On top of a robot's pan spindle sits the foot of the fork that holds its camera head. Datum: the spindle's top face on the pan axis, x forward, y left, z up.

The spindle has a 62 mm flange, a 30 mm pilot 3 mm high, and four M4 threads at 45 degrees on a 52 mm circle. Two upright arms, 8 mm thick, bolt on from outside, inner faces at y ±55, each by two M5 screws at x ±13, z 22. The tilting head fills y ±43.5 between them and dips to z 12.5 at worst.

Two 4.5 mm leads leave the spindle's 24 mm bore, run to the left and rise at y 49, close inside the left arm. The head tilts about an axis at z 59 and may be pushed with 100 N at z 323, sideways or fore and aft. Only the left arm resists tilting, with up to 30 N m. Rain can reach the piece. Plan for 50 a year.

The head leaves only 12.5 mm of height in the middle, while the arms want threads at z 22. That makes a low floor with a raised lug at each side, milled from one 6061 block and anodised. The floor is 12 mm thick; the lugs are 10 mm thick and 30 high, inner faces at ±45, and tapped M5 right through.

A 30 mm bore fits the spindle's pilot. The M4 heads sink 4.5 mm into the floor, out of the head's way.

The leads get a slot 11 mm wide, cut down to z 5. It runs straight through both lugs, so they can rise inside the left one. Each lug is then two stubs, 14.5 mm wide. The worst push is fore and aft, on the left lug: 30 N m and 100 N x 47 mm make 35 N m, or 1,360 N up on one stub and down on the other. Acting 9 mm outside their middle, that gives about 60 MPa at the roots.

The model, in CadQuery:

```python
"""Yoke base."""

import math

import cadquery as cq

PAN_Z = 495
TILT_Z = 593


def outline(half):
    """A closed outline from its left half."""
    return half + [(x, -y) for x, y in half[::-1]]


def polar(radius, angles, centre=(0, 0)):
    return [(centre[0] + radius * math.cos(math.radians(a)), centre[1] + radius * math.sin(math.radians(a))) for a in angles]


DIAGONALS = (45, 135, 225, 315)
SPINDLE_TOP = 39
SPINDLE_BOLTS = polar(26, DIAGONALS)
PILOT_D = 30
YOKE_Z = PAN_Z + SPINDLE_TOP
YOKE_FLOOR = 12
YOKE_H = 30
YOKE_SLOT = (11, 5)
LUG_Y = (45, 55)
YOKE_OUTLINE = outline([(-40, 20), (-20, 42), (-20, LUG_Y[1]), (20, LUG_Y[1]), (20, 42), (40, 20)])
ARM_SCREWS = [(-13, -37), (13, -37)]  # from the tilt axis
CLEAR = {3: 3.4, 4: 4.5, 5: 5.5, 6: 6.6, 8: 9}

YOKE_COUNTERBORE = 4.5
YOKE_TAPS = [(x, TILT_Z + z - YOKE_Z) for x, z in ARM_SCREWS]


def make_yoke_base():
    floor = cq.Workplane("XY", origin=(0, 0, YOKE_FLOOR))
    lug_face = cq.Workplane("XZ", origin=(0, -LUG_Y[1], 0))

    body = cq.Workplane("XY").polyline(YOKE_OUTLINE).close().extrude(YOKE_H)
    body = body.edges("|Z").filter(lambda e: abs(e.Center().y) < LUG_Y[0]).fillet(10)
    body = body.edges("|Z").filter(lambda e: abs(e.Center().y) > LUG_Y[1] - 1).fillet(4)

    between_lugs = floor.rect(100, 2 * LUG_Y[0]).extrude(YOKE_H - YOKE_FLOOR)
    cable_way = (
        cq.Workplane("XY", origin=(0, 0, YOKE_SLOT[1]))
        .rect(YOKE_SLOT[0], 120)
        .extrude(YOKE_H - YOKE_SLOT[1])
    )

    return (
        body.cut(between_lugs)
        .cut(cable_way)
        .copyWorkplane(floor)
        .pushPoints([(0, 0)])
        .hole(PILOT_D)
        .copyWorkplane(floor)
        .pushPoints(SPINDLE_BOLTS)
        .cboreHole(CLEAR[4], 8, YOKE_COUNTERBORE)
        .copyWorkplane(lug_face)
        .pushPoints(YOKE_TAPS)
        .hole(5)
    )


result = make_yoke_base()
```
